- Return roller of a short belt conveyor that carries drinks, one at a time and in both directions, inside a chilled cabinet.
- Datum: the belt's middle. The belt is 220 mm wide.
- The belt's path asks for 30 mm diameter.
- It turns between two cheeks, whose inner faces are 114.5 mm either side of the datum.
- At each end it runs on a 6800 bearing (10 × 19 × 5 mm) on a fixed stub. The bearing's outer face is 111 mm from the datum; the stub's tip reaches in to 104.5 mm.
- The belt has no side guides. The drive roller at its other end is crowned too, and each stub of this roller is clamped in a slot, with 5 mm of travel either way along the belt, to tension the belt and set the roller square.
- Load: up to 200 N from both runs of the belt, at about 100 rpm.
- Condensation and cleaning water.
- Production: 200 a year.

Acetal bar suits a wet roller: it doesn't rust, turns cleanly and needs no coating. Turning also gives both bearing seats and the crown without a tool.

Once the stubs are set square, the crown does the guiding. The middle 142 mm is cylindrical, and the last 40 mm at each end fall by 0.4 mm in radius. A belt climbs towards the larger diameter whichever way it runs, so it works in both directions.

The body stays solid between the seats. Under 200 N it sags about 0.25 mm, less than the crown's fall.

Each seat is 5 mm deep and 0.08 mm tighter than the bearing, because acetal gives. Behind it a 16 mm recess, 2 mm deep, keeps the plastic off the inner ring and the stub's tip. The length of 222 mm leaves 3.5 mm to each cheek.

CAD program (FreeCAD, mm):

```python
"""Idler roller."""

import FreeCAD as App
import Part
from FreeCAD import Vector

BELT_W = 220
ROLLER_D = 30
CROWN = (0.4, 40)
ROLLER_BEARING = (10, 12.9, 19, 5)


def turned(*corners):
    """Revolves corners (radius, z) about z."""
    points = [Vector(u, 0, z) for u, z in corners]
    face = Part.Face(Part.makePolygon(points + points[:1]))
    return face.revolve(Vector(0, 0, 0), Vector(0, 0, 1), 360)


r, h, seat, wide = ROLLER_D / 2, BELT_W / 2 + 1, ROLLER_BEARING[2] / 2 - 0.04, ROLLER_BEARING[3]
crown = [(r - CROWN[0] - 0.5, h), (r - CROWN[0], h - 0.5), (r, h - CROWN[1])]  # keeps the belt in the middle, whichever way it runs
end = [(0, h - wide - 2), (8, h - wide - 2), (8, h - wide), (seat, h - wide), (seat, h - 0.5), (seat + 0.5, h), *crown]
part = turned(*end, *[(u, -z) for u, z in end[::-1]])

result = part
Part.show(result)
```
